An angle sensor reads the servo's output through a small magnet on the shaft's inner end. We need the piece that holds this magnet, 1,500 a year.

Measure from the lower face of the shaft's bearing, downward positive. The steel shaft has a 2.52 mm nose from 0.3 to 2.2, with a shoulder at its top. The magnet is a disc of 3 x 2 mm, magnetised across, and its lower face belongs at 4.7; the sensor's board lies at 6.5. For repairs the shaft is drawn up through the bearing's 4 mm bore with holder and magnet still on it. It turns at about 100 rpm, in a dry space from -40 to +85 C, and nothing loads the holder but its own fit. Its material must leave the magnet's field alone.

The 4 mm bearing bore decides the outside: 3.9 mm, which passes with 0.05 mm a side as turned and about 0.04 mm once it is pressed on. Brass C360 does not disturb the field and cuts cleanly, so the holder is turned, reamed and counterbored from bar in one chucking, which keeps magnet and shaft on one axis.

A 2.5 mm bore presses onto the nose with 0.02 mm of interference and stops at the shoulder. This stretches the bore by 0.8%, which is past the brass's yield but far from breaking it: the ring gives a little, keeps its grip and grows by about 0.013 mm outside. The magnet is bonded into a 3.1 mm pocket, 2 mm deep, with a 0.4 mm wall round it. The step between the two bores sets its height and keeps it 0.5 mm away from the steel nose. The pocket's mouth is level with the magnet's face, so 1.8 mm remains down to the board for the sensor chip and its air gap.

CAD program (FreeCAD, mm):

```python
"""Magnet holder. z points up; the bearing's lower face, from which the brief measures downward, is at z = 18.5."""

import FreeCAD as App
import Part
from FreeCAD import Vector

LEAD_IN = 0.3
MAGNET_D, MAGNET_T, MAGNET_Z = 3, 2, 13.8
HOLDER_D = 3.9
HOLDER_BORE = 2.5
HOLDER_TOP = 18.2


def half_section(points):
    """Half the section of a turned piece, as (radius, z)."""
    corners = [Vector(r, 0, z) for r, z in points]
    return Part.Face(Part.makePolygon(corners + corners[:1]))


def magnet_holder_section():
    pocket, floor = MAGNET_D / 2 + 0.05, MAGNET_Z + MAGNET_T
    return [(pocket, MAGNET_Z), (HOLDER_D / 2 - 0.2, MAGNET_Z), (HOLDER_D / 2, MAGNET_Z + LEAD_IN), (HOLDER_D / 2, HOLDER_TOP), (HOLDER_BORE / 2, HOLDER_TOP), (HOLDER_BORE / 2, floor), (pocket, floor)]


holder = half_section(magnet_holder_section()).revolve(Vector(0, 0, 0), Vector(0, 0, 1), 360)

result = holder
Part.show(result)
```
